Please hold a telescope's two eyepiece lenses at the rear of its drawtube. The drawtube's rear end face is the datum. Its bore is 17 mm and its outside 19 mm. An eyecup screws over that end with an M19 x 0.5 thread (18.4 mm inside the crests). It has a shoulder facing the datum, open to 15 mm, that can clamp something 1 mm thick. Behind the shoulder the eyecup is 6 mm deep.

The eye lens's flat face must lie 5.5 mm behind the datum. From it, lens, spacer and field lens run 28.5 mm forward. The lenses are 12 mm in diameter and need 10 mm clear. A ring with an M12.5 x 0.5 stud, 4 mm long, and a 14 mm head closes the stack from the front and must tighten on the glass. It has to come out for cleaning. 1,200 a year; dark inside.

The eyecup's shoulder already offers a clamp, so the tube needs no fastening of its own. A flange 1 mm thick and 18.3 mm in diameter passes through the eyecup's thread and is trapped on the drawtube's end. Unscrew the eyecup and the whole eyepiece lifts out.

A pilot of 16.7 mm, 5 mm long, centres it in the 17 mm bore. The rest is 14 mm outside, which passes the eyecup's 15 mm opening.

The lenses load from the front into a 12.1 mm bore and stop against a 1 mm lip with a 10 mm opening. The lip's seat is 5.5 mm behind the datum, so the tube ends at 6.5 mm, 0.5 mm short of the eyecup's inner wall. The front end is 26.5 mm ahead of the datum. There the ring's head stays 0.5 mm off when the glass is tight.

It is turned from C360 bar and blackened.

The part in CadQuery (millimetres):

```python
"""Eyepiece tube.

z = 0 is the front end, and z runs toward the eye; the datum, the drawtube's rear end face, lies at z = 26.5.
"""

import cadquery as cq

EDGE = 0.3  # chamfer on turned edges
LENS_D = 12
LENS_PLAY, CLEAR_D, LENS_TUBE_D, LENS_THREAD, LENS_THREAD_L = 0.1, 10, 14, 12.5, 4  # M12.5 x 0.5
EYEPIECE_L, EYEPIECE_FLANGE_D, EYEPIECE_FLANGE, EYEPIECE_PILOT_D, EYEPIECE_PILOT_L = 33, 18.3, 26.5, 16.7, 5
LIP = 1

pilot = (
    cq.Workplane("XY", origin=(0, 0, EYEPIECE_FLANGE - EYEPIECE_PILOT_L))
    .circle(EYEPIECE_PILOT_D / 2)
    .extrude(EYEPIECE_PILOT_L)
    .faces("<Z")
    .chamfer(EDGE)
)
flange = (
    cq.Workplane("XY", origin=(0, 0, EYEPIECE_FLANGE))
    .circle(EYEPIECE_FLANGE_D / 2)
    .extrude(LIP)
)

tube = (
    cq.Workplane("XY")
    .circle(LENS_TUBE_D / 2)
    .extrude(EYEPIECE_L)
    .union(pilot)
    .union(flange)
    .faces("<Z").workplane(origin=(0, 0, 0))
    .hole(CLEAR_D)
    .faces("<Z").workplane(origin=(0, 0, 0))
    .hole(LENS_D + LENS_PLAY, EYEPIECE_L - LIP)
    .faces("<Z").workplane(origin=(0, 0, 0))
    .hole(LENS_THREAD, LENS_THREAD_L)
)

result = tube
```
